The rotor of our eight-pole servo motor has a core built from thin sheets, and this is the sheet. Two packs, each 50 mm long, are pressed onto one shaft. A pack is 99 of these sheets on one end sheet, a part of its own, which is pierced where the others interlock: it takes the next sheet's pegs, and does not lock to the pack before it in the die. Dimensions are from the shaft's axis.

The shaft is 36.09 mm across the crests of a straight knurl. It has one straight keyway, 6 mm wide, with its floor 15 mm from the axis. Each pack carries eight flat-backed magnets, 22 mm wide and 4.5 mm thick at the crown, bonded on. A glass-fibre band 0.3 mm thick over the crowns brings the rotor to 72 mm. To cut cogging, the magnets of the second pack must sit 7.5° round from those of the first.

Peak torque is 25 N m over both packs. Packs must hold together before pressing. With 198 sheets a motor, that is about 2.4 million a year, and I want one die for both packs.

One die for two magnet positions works if the sheet is not symmetrical about its key. The tongue sits 3.75° off a pole. Turn the second pack over and its poles lie 3.75° to the other side, which makes 7.5°.

The sheet is 0.5 mm M400-50A electrical steel from a progressive die. The magnet seats are flats 31.2 mm from the axis: 36 less the 0.3 mm band and the 4.5 mm magnet. They are 22.2 mm wide, between nibs that stop at 68.4 mm diameter, just under the band.

The bore is 36 mm, so the knurl bites 0.09 mm at nominal size. The tongue is 5.8 mm wide and clears the keyway floor by 0.3 mm. If it carried all of the peak torque, its flank would see under 10 MPa.

Four half-shears, 2 mm across, lock each sheet to the next. Eight 4 mm holes lie under the magnets.

CAD program (CadQuery, mm):

```python
"""Rotor lamination."""

import math
import cadquery as cq

SHEET, INTERLOCK_D, INTERLOCK_H, INTERLOCK_FIT = 0.5, 2, 0.3, 0.02
POLES = 8
SKEW = 7.5
MAGNET_SEAT = 31.2
MAGNET_W = 22
MAGNET_T = 4.5
NIB_D, ROTOR_HOLE, ROTOR_HOLE_CIRCLE, TONGUE_PLAY = 68.4, 4, 50, 0.2
KEY_W = 6
CORE_SEAT = 36
TONGUE_DEPTH = 3


def polar(r, angle):
    return r * math.cos(math.radians(angle)), r * math.sin(math.radians(angle))


POLE_ANGLES = [90 + SKEW / 2 + i * 360 / POLES for i in range(POLES)]
ROTOR_HOLES = [polar(ROTOR_HOLE_CIRCLE / 2, a) for a in POLE_ANGLES]
ROTOR_LOCKS = [polar(ROTOR_HOLE_CIRCLE / 2, a + 180 / POLES) for a in POLE_ANGLES[::2]]


def rotor_outline():
    """Its tongue lies half the offset beside a pole: turned over, a pack gives the second row"""
    seats = (
        cq.Workplane("XY")
        .polarArray(MAGNET_SEAT + MAGNET_T, POLE_ANGLES[0], 360, POLES)
        .rect(2 * MAGNET_T, MAGNET_W + 0.2)
        .extrude(SHEET)
    )
    tongue = (
        cq.Workplane("XY")
        .box(KEY_W - TONGUE_PLAY, 2 * TONGUE_DEPTH, SHEET, centered=(True, False, False))
        .edges("|Z")
        .fillet(0.4)
        .translate((0, CORE_SEAT / 2 - TONGUE_DEPTH + 0.3, 0))
    )
    return (
        cq.Workplane("XY")
        .circle(NIB_D / 2)
        .circle(CORE_SEAT / 2)
        .extrude(SHEET)
        .cut(seats)
        .union(tongue)
    )


holes = cq.Workplane("XY").pushPoints(ROTOR_HOLES).circle(ROTOR_HOLE / 2).extrude(SHEET)
locks = (
    cq.Workplane("XY")
    .pushPoints(ROTOR_LOCKS)
    .circle((INTERLOCK_D + INTERLOCK_FIT) / 2)
    .extrude(-INTERLOCK_H)
)
recesses = (
    cq.Workplane("XY", origin=(0, 0, SHEET))
    .pushPoints(ROTOR_LOCKS)
    .circle(INTERLOCK_D / 2)
    .extrude(-INTERLOCK_H)
)

result = rotor_outline().cut(holes).union(locks).cut(recesses)
```
